Each charging dock needs two spring contacts, 120,000 a year in all. A robot drives over them, stops and draws up to 0.6 A at 19 V through them. Aim for about 1 N of contact force.

Datum: centre of the robot's pad, y in its direction of arrival, heights from the floor.
- Pad: 14 × 14 mm, nickel-plated, underside at 7.6 mm.
- Dock plate: top at 6.0 mm, underside at 4.2 mm. It has a slot 9.6 mm wide from y = −9 to +29.
- Fixing: a boss over the plate at y = 51 takes a 2.2 mm screw from below.
- A wire comes down through a 3.6 mm hole at y = 57 and is soldered on.

The contact must survive the robot arriving and leaving every day, on floors that are sometimes damp.

One strip can be spring, conductor and terminal. Phosphor bronze springs well, conducts and takes solder; nickel plating suits the pad and damp floors. The leaf is stamped and bent from 0.6 mm strip, 8 mm wide.

It lies flat under the plate, rises through the slot to the pad at about 8° and falls away at 22° to its tip. The tip stays below the pad even when the leaf is free, so an arriving robot meets a slope and not an edge.

From the screw head to the contact it is 47 mm long. Its rate is 3 × 110,000 × 0.144 / 47³ = 0.46 N/mm. The shape shown is the pressed one; bent 2.4 mm higher when free, the leaf presses with 1.1 N. At the screw hole 5.5 mm of width remains, and the stress there is 1.1 × 49 / 0.33 = 163 MPa, well within the strip's elastic range.

A 1.4 mm hole behind the screw takes the wire.

The model, in FreeCAD:

```python
"""Dock contact. y counts from the robot's middle: the brief's datum, the pad's centre, is at y = 110. z counts from the floor."""

import math

import FreeCAD as App
import Part
from FreeCAD import Vector

CLEAR = {2.2: 2.5, 2.9: 3.2}
BELLY = 8
PAD_Y = 110
PAD_T = 0.4
DOCK_PLATE = 6
LEAF_ROOT, LEAF_EYE, LEAF_HOLE, LEAF_W, LEAF_T, LEAF_BEND = 161, 167, 1.4, 8, 0.6, 2  # each leaf presses with 1.1 N


def strip_section(path, radius, thickness):
    """A bent strip seen from its edge: the corners of its middle line, and the inner radius of its bends."""
    corners = [Vector(0, y, z) for y, z in path]
    normals = [Vector(1, 0, 0).cross(b - a).normalize() for a, b in zip(corners, corners[1:])]
    r = radius + thickness / 2

    # points of the middle line, each with the normal there: start, three per bend, end
    middle = [(corners[0], normals[0])]
    for i in range(1, len(corners) - 1):
        corner = corners[i]
        back = (corners[i - 1] - corner).normalize()
        ahead = (corners[i + 1] - corner).normalize()
        half = back.getAngle(ahead) / 2
        inward = (back + ahead).normalize()
        middle += [
            (corner + back * (r / math.tan(half)), normals[i - 1]),
            (corner + inward * (r / math.sin(half) - r), (normals[i - 1] + normals[i]).normalize()),
            (corner + ahead * (r / math.tan(half)), normals[i]),
        ]
    middle.append((corners[-1], normals[-1]))

    # out along one side, back along the other
    out = [p - n * (thickness / 2) for p, n in middle]
    home = [p + n * (thickness / 2) for p, n in reversed(middle)]
    edges = []
    for points, following in ((out, home), (home, out)):
        for i in range(1, len(points) - 1, 3):
            edges.append(Part.LineSegment(points[i - 1], points[i]).toShape())
            edges.append(Part.Arc(points[i], points[i + 1], points[i + 2]).toShape())
        edges.append(Part.LineSegment(points[-2], points[-1]).toShape())
        edges.append(Part.LineSegment(points[-1], following[0]).toShape())
    return Part.Face(Part.Wire(edges))


LEAF_UNDER = DOCK_PLATE - 1.8 - LEAF_T / 2
LEAF_PATH = [(LEAF_EYE + 2.5, LEAF_UNDER), (PAD_Y + 26, LEAF_UNDER), (PAD_Y + 2, BELLY - PAD_T - LEAF_T / 2 + 0.05), (PAD_Y - 6.5, LEAF_UNDER)]

section = strip_section(LEAF_PATH, LEAF_BEND, LEAF_T)
section.translate(Vector(-LEAF_W / 2, 0, 0))
leaf = section.extrude(Vector(LEAF_W, 0, 0))
for d, y in ((CLEAR[2.2], LEAF_ROOT), (LEAF_HOLE, LEAF_EYE)):
    leaf = leaf.cut(Part.makeCylinder(d / 2, BELLY, Vector(0, y, 0)))

result = leaf
Part.show(result)
```
